A stack of twelve disc springs on a press tool works in the open, among scale and dust. It needs a guard that travels with the ring above the stack. Heights run from that ring's upper face.

- Ring: 90.88 mm in diameter from 2 to 11.3 mm, under a 94 mm rim. The guard must hold on it by itself, without screws.
- Discs: 90 mm in diameter, from 11.3 to 78.5 mm at rest. They can sit 0.28 mm off centre.
- Flange below the stack: 91 mm in diameter, at 78.5 mm. It rises to 67.5 mm at full stroke, up to 400 times a minute. Keep at least 5 mm clear of it.
- Room: 105 mm in diameter.
- Quantity: 1,500 a year.

This part carries no working load; it has to stay on and keep clear. A plain tube does both. Deep drawing would need a die, which 1,500 a year does not repay, so I turn it from S355 tube and blacken it.

The bore is 90.8 mm. On the 90.88 mm ring that is 0.08 mm of interference, or 0.08/90.8 x 206,000 = 180 MPa round the wall, about half of the yield. A 0.6 mm chamfer starts the press fit, and the ring's rim stops it.

The same bore leaves 0.4 mm round the discs, more than the 0.28 mm that they can wander. The outside is 94 mm, flush with the rim, for a wall of 1.6 mm.

The lower end is at 59.5 mm. The gap to the flange is 19 mm at rest and 8 mm at full stroke, so the lowest discs stay bare at rest.

The model, in OpenSCAD:

```openscad
// Cover, upside down: z = 0 is the upper face of the ring that it is pressed on, and z points down to the flange.

$fn = 240;

FLANGE_EDGE = 0.3;
COVER_D = 94;
COVER_L = 59.5;
COVER_BORE = 90.8;
COVER_LEAD = 0.6;
SEAT_RIM = 2;

module cover() {
    rotate_extrude()
        polygon([
            [COVER_BORE / 2 + COVER_LEAD, SEAT_RIM],
            [COVER_D / 2, SEAT_RIM],
            [COVER_D / 2, COVER_L - FLANGE_EDGE],
            [COVER_D / 2 - FLANGE_EDGE, COVER_L],
            [COVER_BORE / 2 + FLANGE_EDGE, COVER_L],
            [COVER_BORE / 2, COVER_L - FLANGE_EDGE],
            [COVER_BORE / 2, SEAT_RIM + COVER_LEAD]
        ]);
}

cover();
```
